- A finger grip that lifts a magnet-held hatch off a model aircraft, once or twice a flight.
- Datum: underside of a thin stiffening plate inside the hatch.
- The grip comes up through a 2.3 x 15.3 mm slot in that plate, then through a 2.1 x 15.2 mm slot in the foam above.
- The hatch's outer surface is 11.5 mm above the datum.
- The plate is 22 mm wide along the slot; 10 mm below it is free.
- It must not pull out: the magnets hold with 24 N at most.
- Used outdoors, in cold and damp.
- 6,000 a year.

The pull is upward, so I want a shape that locks rather than glue alone. A flat T does it: a 15 mm wide blade with a 21 mm foot, 3 mm high, that goes in from below and bears under the plate. The outline is flat, so it is die-cut from 2 mm ABS sheet, which stands the damp and needs only a cheap steel-rule die.

The blade rises 25.5 mm from the datum, which leaves 14 mm above the hatch for two fingers. Its top corners have a 4 mm radius. A 6 mm hole leaves 9 x 2 mm of section, so 24 N gives 1.3 MPa. The foot's two shoulders shear over 2 × 3 × 2 = 12 mm², at 2 MPa. Both are low for ABS.

CAD program (CadQuery, mm):

```python
"""Pull tab, lying flat: y is up, and the plate's underside is y = 0. Names in _Z are heights in the aircraft, where that underside is at 53.5."""

import cadquery as cq

TAB_W = 15
TAB_T = 2
TAB_R = 4
TAB_TOP_Z = 79
TAB_HOLE_D, TAB_HOLE_Z = 6, 72.5
TAB_FOOT_Z, TAB_FOOT = 53.5, (21, 3)


def both(points):
    """A closed outline from its right half."""
    return [*points, *[(-x, y) for x, y in reversed(points) if x]]


half, foot, top = TAB_W / 2, TAB_FOOT[0] / 2, TAB_TOP_Z - TAB_FOOT_Z
result = (
    cq.Workplane("XY")
    .polyline(both([(half, top), (half, 0), (foot, 0), (foot, -TAB_FOOT[1])]))
    .close()
    .moveTo(0, TAB_HOLE_Z - TAB_FOOT_Z)
    .circle(TAB_HOLE_D / 2)
    .extrude(TAB_T)
    .edges("|Z and >Y")
    .fillet(TAB_R)
    .edges("|Z and <Y")
    .fillet(1)
)
```
